- Closes one end of a magnet-filled shaft and takes the load.
- Datum: the shaft's end face.
- Shaft tube: 30 mm outside; begins 13 mm behind the datum, bored 28.2 mm for 22.5 mm.
- The magnets push outward on a foam pad, 35 mm behind the datum. The plug must be held from outside while it is forced in against them.
- Load: M16 coarse thread, tightened while a 24 mm spanner holds the shaft. Force up to 643 N either way.
- A protective cap, 30.06 mm inside, slides over the end when there is no load.
- At assembly the shaft lies 0.9 mm low in a 31.8 mm bore and must find its way into a 30.1 mm bush.
- Water must stay out; O-ring 25 × 1.5 mm.
- 600 a year.

I turn the plug from stainless 303, which cuts and taps well and resists water, and mill its flats.

A 28.14 mm spigot goes 22 mm into the tube. The O-ring groove, with a 25.8 mm root, squeezes the cord from 1.5 to 1.2 mm. Behind it about 1,300 mm² is left for adhesive, with two grooves to hold more of it. At 643 N the bond sees 0.5 MPa.

The M16 thread is 21 mm deep. At its floor is a smaller M5 thread for a handle, which holds the plug while it is pressed against the magnets. That hole stops 1.7 mm short of the inner end, so it lets no water through.

The first 7 mm is 28 mm in diameter, with flats 24 across. Lying 0.9 mm low, this step still enters the bush. A cone 2 mm long then lifts the shaft to its full 30 mm.

CAD program (CadQuery, mm):

```python
"""Shaft plug. Outer face at z = 0: M16 and spanner flats for the load."""

import math
import cadquery as cq

SLIP = 0.06  # play of slip fits and bonded seats, on the diameter
EDGE = 0.5
CORE = {2.5: 2.05, 4: 3.3, 5: 4.2, 6: 5, 8: 6.8, 16: 14}  # tap drills
POINT = 140  # drill point angle
SHAFT_D = 30
PLUG_SEAT = 28.2
PLUG_L, PLUG_STEP_D, PLUG_STEP, PLUG_HEAD, PLUG_FLATS = 35, 28, 7, 13, 24
PLUG_CONE = 2  # from the step to the full diameter: it lifts the shaft from the liner into the far bush
PLUG_ROOT = 25.8
PLUG_SEAL_W = 2
PLUG_SEAL_AT = 16
GLUE_GROOVES, GLUE_W, GLUE_ROOT = (20, 23), 1.4, 27.5
STUD_M, PLUG_TAP, PLUG_DRILL = 16, 21, 24  # ISO M16 for the load
HANDLE_M, HANDLE_TAP, HANDLE_DRILL = 5, 31, 32.5  # for the handle that holds the plug while it is pressed onto the magnets


def point_length(d):
    return d / 2 / math.tan(math.radians(POINT / 2))


def half_section(profile):
    """The section to revolve about z, from (diameter, z) corners."""
    return cq.Workplane("XZ").polyline([(d / 2, z) for d, z in profile]).close()


def tapped_hole(m, tap, drill, sink=0):
    """A blind tapped hole below z = 0, with the drill's point and, with sink, a chamfered mouth."""
    mouth = [(m + 2 * sink, 0), (m, -sink)] if sink else [(m, 0)]
    section = half_section([(0, 0), *mouth, (m, -tap), (CORE[m], -tap), (CORE[m], -drill), (0, -drill - point_length(CORE[m]))])
    return section.revolve(360, (0, 0, 0), (0, 1, 0))


def ring_groove(root, outer, z, width):
    """A square groove round z."""
    section = half_section([(root, z - width / 2), (outer + 1, z - width / 2), (outer + 1, z + width / 2), (root, z + width / 2)])
    return section.revolve(360, (0, 0, 0), (0, 1, 0))


spigot = PLUG_SEAT - SLIP
plug = half_section([(0, 0), (PLUG_STEP_D - 2 * EDGE, 0), (PLUG_STEP_D, -EDGE), (PLUG_STEP_D, -PLUG_STEP),
                     (SHAFT_D, -PLUG_STEP - PLUG_CONE), (SHAFT_D, -PLUG_HEAD), (spigot, -PLUG_HEAD), (spigot, EDGE - PLUG_L),
                     (spigot - 2 * EDGE, -PLUG_L), (0, -PLUG_L)]).revolve(360, (0, 0, 0), (0, 1, 0))
plug = plug.cut(ring_groove(PLUG_ROOT, spigot, -PLUG_SEAL_AT, PLUG_SEAL_W))
for at in GLUE_GROOVES:
    plug = plug.cut(ring_groove(GLUE_ROOT, spigot, -at, GLUE_W))
plug = plug.cut(tapped_hole(STUD_M, PLUG_TAP, PLUG_DRILL, EDGE))
plug = plug.cut(tapped_hole(HANDLE_M, HANDLE_TAP, HANDLE_DRILL))
flats = cq.Workplane("XY").rarray(1, PLUG_FLATS + SHAFT_D, 1, 2).rect(SHAFT_D, SHAFT_D).extrude(-PLUG_STEP)

result = plug.cut(flats)
```
